- The bone of a robot fingertip. Datum: its joint axis; y toward the palm, z toward the tip, x across. Sizes in mm.
- Joint: bends 97° toward the palm. Ears from x = ±5.55 to ±8.5, 3.1 in radius about the axis; a 2.98 stub from each side ends 1.75 from the middle. Two bronze bushes, 4.5 across, 3.3 long, flanges 0.45.
- A 1.2 lead crosses the axis between the stubs and must be held near z = 15 in a 3.5 round pocket, 2 deep.
- Coupling bar eye, 3 thick, on a 2.5 pin at (−3.4, −5.7). The pin's head and clip, up to 4.5 across, take 7.6 between them.
- Stop: a land on the neighbour at y −0.85, z −12 to −7, to be met about 1° past straight.
- Pad carrier: a plate whose underside falls 9° toward the tip, through y −0.5 at z 38. Its two lugs span 9.3, with M1.6 threads along x at (−0.7, 29.2).
- A cover slides on from the tip, 14.6 wide inside at those screws.
- Load: 10 N at z 34, 21 N in a knock. 900 a year.

A slim bar has to carry a joint, a lever and a removable pad, so it is milled from 7075-T6.

The body is 14.5 mm wide, to slide into the cover, and 5.2 mm thick. Under the lead's pocket 3.2 mm remains. A knock of 21 N acts 19 mm beyond it, and even at that thickness over the full width the stress is 400 / (14.5 × 3.2² / 6) = 16 MPa.

At the joint a tongue 10 mm wide holds both bushes. A 3.2 mm slot down its middle takes the bar's eye and lets the lead cross the axis. A small toe below the joint meets the neighbour's land.

From z = 19 the core forks into two prongs, 9.4 mm apart, so the carrier's lugs drop in between. The prongs' tops are cut at 9° to seat the plate, and the side screws pass through them.

The part in CadQuery (millimetres):

```python
"""Finger core."""

import math
import cadquery as cq

PIN = 2.5
PLAY, PUSH = 0.03, 0.01                         # every pin runs with so much play, and a clipped pin is ground so much under its size; its ears are reamed so much over it
PIN_EAR = PIN - PLAY + PUSH
LEAD_IN = 0.3
FINGER_BUSH_D = 4.5
SLOT = 3.2
LINK_HALF, RELIEF_R = 3.8, 3.1                  # half the width of a clevis, and the step round its pin's head and clip
TONGUE = 5                                      # half the width of a finger's inner joint members
GRIP_POCKET = 3.5
GRIP_H = 2
GROOVE = 1.7
MID_JOINT = (1, 46)                             # this core's joint, as (y, z) from the finger's knuckle; LAND_END is measured from there too
TIP_LEVER = (-3.4, -5.7)                        # from the middle joint
LOBE_R = 2.4
HUB_R = 4.2
LAND_END = 39
CORE_HALF, CORE_BACK, CORE_FACE, CORE_CHAMFER = 7.25, -3.5, 1.7, 0.8
CORE_SHOULDER = 4.8
CORE_END = 43
CORE_SLOT_END = 12
CORE_GRIP = (0, CORE_FACE - GRIP_H, 15.2)
TOE = (-2.1, -8.7, 1.1)
PRONGS_FROM, PRONG_GAP, PRONG_HOLE = 19, 4.7, 1.7        # the core forks round the pad's carrier
TIP_SCREW = (-0.7, 29.2)
TIP_PAD_AT, TIP_PAD_TILT = (1.5, 38), 9         # the middle of the face under the pad, which falls toward the nose
PAD_CARRIER_T = 2


def belt(*circles):
    """The outline that a belt encloses, led anticlockwise round circles (y, z, r). A negative r is a hollow, 0 a corner."""
    spans = []
    for (u0, v0, r0), (u1, v1, r1) in zip(circles, circles[1:] + circles[:1]):
        heading = math.atan2(v1 - v0, u1 - u0) - math.asin((r1 - r0) / math.hypot(u1 - u0, v1 - v0))
        left = cq.Vector(-math.sin(heading), math.cos(heading))
        spans.append((cq.Vector(u0, v0) - left * r0, cq.Vector(u1, v1) - left * r1))
    start = spans[0][0]
    outline = cq.Workplane("YZ").moveTo(start.x, start.y)
    for (_, b), (c, _) in zip(spans, spans[1:] + spans[:1]):
        outline = outline.lineTo(b.x, b.y)
        if (c - b).Length > 1e-6:
            outline = outline.tangentArcPoint((c.x, c.y), relative=False)
    return outline.close()


def seat(at, d, half):
    """A reamed hole along x through (y, z), with a lead-in at both ends."""
    r = d / 2
    side = [(half - LEAD_IN, r), (half, r + LEAD_IN), (half + 1, r + LEAD_IN), (half + 1, 0)]
    profile = side + [(-x, y) for x, y in reversed(side)]
    return cq.Workplane("XY", origin=(0, *at)).polyline(profile).close().revolve(360, (0, 0), (1, 0))


def reliefs(at, half=LINK_HALF, r=RELIEF_R):
    """Steps a lobe in on both sides, round the head and the clip of its pin through (y, z)."""
    return cq.Workplane("YZ", origin=(half, *at)).circle(r).extrude(15).mirror("YZ", union=True)


def grip_seat(floor, before, after, deep=8):
    """A lead grip's pocket on that floor, and the lead's groove so far before and after it along the floor's x."""
    pocket = cq.Workplane(floor).circle(GRIP_POCKET / 2).extrude(deep)
    groove = cq.Workplane(floor).center((after - before) / 2, 0).rect(before + after, GROOVE).extrude(deep)
    return pocket.union(groove)


tilt = math.radians(TIP_PAD_TILT)
TIP_FACE = cq.Plane(origin=(0, *TIP_PAD_AT), xDir=(-1, 0, 0), normal=(0, math.cos(tilt), math.sin(tilt)))
CORE_SEAT = cq.Plane(origin=CORE_GRIP, xDir=(0, 0, 1), normal=(0, 1, 0))


def end_core(tongue, half, holes):
    """An end segment's core: a slotted tongue, a chamfered neck that holds the lead, and two prongs that the pad's carrier lies on."""
    core = (
        cq.Workplane("XY", origin=(0, CORE_BACK, CORE_SHOULDER))
        .box(2 * CORE_HALF, CORE_FACE - CORE_BACK, CORE_END - CORE_SHOULDER, centered=(True, False, False))
        .edges("|Z and >Y")
        .chamfer(CORE_CHAMFER)
    )
    above_prongs = cq.Workplane(TIP_FACE).workplane(offset=-PAD_CARRIER_T).rect(40, 40).extrude(20)
    core = core.cut(above_prongs).union(belt(*tongue).extrude(half, both=True))

    slot = cq.Workplane("XZ").center(0, CORE_SLOT_END - 15).slot2D(30, SLOT, 90).extrude(20, both=True)
    fork = (
        cq.Workplane("XZ")
        .center(0, PRONGS_FROM + 15)
        .rect(2 * PRONG_GAP, 30)
        .extrude(20, both=True)
        .edges("|Y")
        .fillet(3.1)
    )
    screw = cq.Workplane("YZ", origin=(0, *TIP_SCREW)).circle(PRONG_HOLE / 2).extrude(CORE_HALF, both=True)
    for tool in (slot, fork, *holes, grip_seat(CORE_SEAT, 5, 5), screw):
        core = core.cut(tool)
    return core


tongue = [
    (0, 0, HUB_R),
    (CORE_FACE + 2.1, CORE_SHOULDER + 0.4, -2.1),
    (CORE_FACE, 14, 0),
    (CORE_BACK, 14, 0),
    (*TIP_LEVER, LOBE_R),
    TOE,
    (TOE[0] + TOE[2] + 2.1, LAND_END - MID_JOINT[1], -2.1),
]

result = end_core(
    tongue,
    TONGUE,
    [
        reliefs(TIP_LEVER),
        reliefs(TOE[:2], r=2 * TOE[2]),
        seat((0, 0), FINGER_BUSH_D, TONGUE),
        seat(TIP_LEVER, PIN_EAR, LINK_HALF),
    ],
)
```
